The robot's forearm has a 3 mm ABS skin round a 20 mm square steel tube. Something must fill the gap between them, so that the skin doesn't drum or give when a guest pushes it with 75 N.

Take the tube's axis as zero height. Its side face is upright and flat from −7.5 to +7.5. The skin's inner face leans 4.5°: the gap is 2.86 mm at the axis and widens upward by 0.08 mm per mm. At the front position the skin is cut off 5 mm above the axis.

Two go in each arm, at places where the tube runs straight for well over 60 mm. That makes 400 a year, all alike if possible. Warm steam can get in.

A leaning gap needs a wedge, and one this thin is awkward to machine. Printing it in PA12 needs no tool and makes the taper directly.

It is 40 mm long and 12 mm high, and sits from 7 mm below the tube's axis to 5 mm above. There it stays on the tube's flat and ends level with the skin's cut edge. Thickness grows from 2.2 mm at the bottom to 3.15 mm at the top, which leaves 0.1 mm for adhesive.

A push of 75 N on 480 mm² is 0.16 MPa, which is nothing for nylon. The ends are square, so the wedge turns round for the other arm and one piece does for all four places.

The part in build123d (millimetres):

```python
"""Forearm pad. Origin on the tube's side face at the pad's mid-height, 1 mm below the tube's axis; x runs along the tube, y toward the skin, z up."""

import math
from build123d import *

WALL = 3  # formed ABS shells
GLUE = 0.1  # bond line
ARM_Y, ARM_Z, ARM_SPLAY = 180, 1000, 4.5  # the halves part at this y and height, and lean outward below it
ARM_H = 28  # half the arm's thickness
TUBE = 20
LIMB_Y = 191
LIMB_Z = 705


def arm_wall(z):
    """How far out the inside of an arm's inner wall lies at this height."""
    return ARM_Y + (ARM_Z - z) * math.tan(math.radians(ARM_SPLAY)) - (ARM_H - WALL) / math.cos(math.radians(ARM_SPLAY))


z = LIMB_Z - 1
length = 40
height = 12

thick = lambda dz: LIMB_Y - TUBE / 2 - arm_wall(z + dz) - GLUE
with BuildPart() as pad:
    with BuildSketch(Plane.YZ):
        Polygon((0, -height / 2), (thick(-height / 2), -height / 2), (thick(height / 2), height / 2), (0, height / 2), align=None)
    extrude(amount=length / 2, both=True)

result = pad.part
```
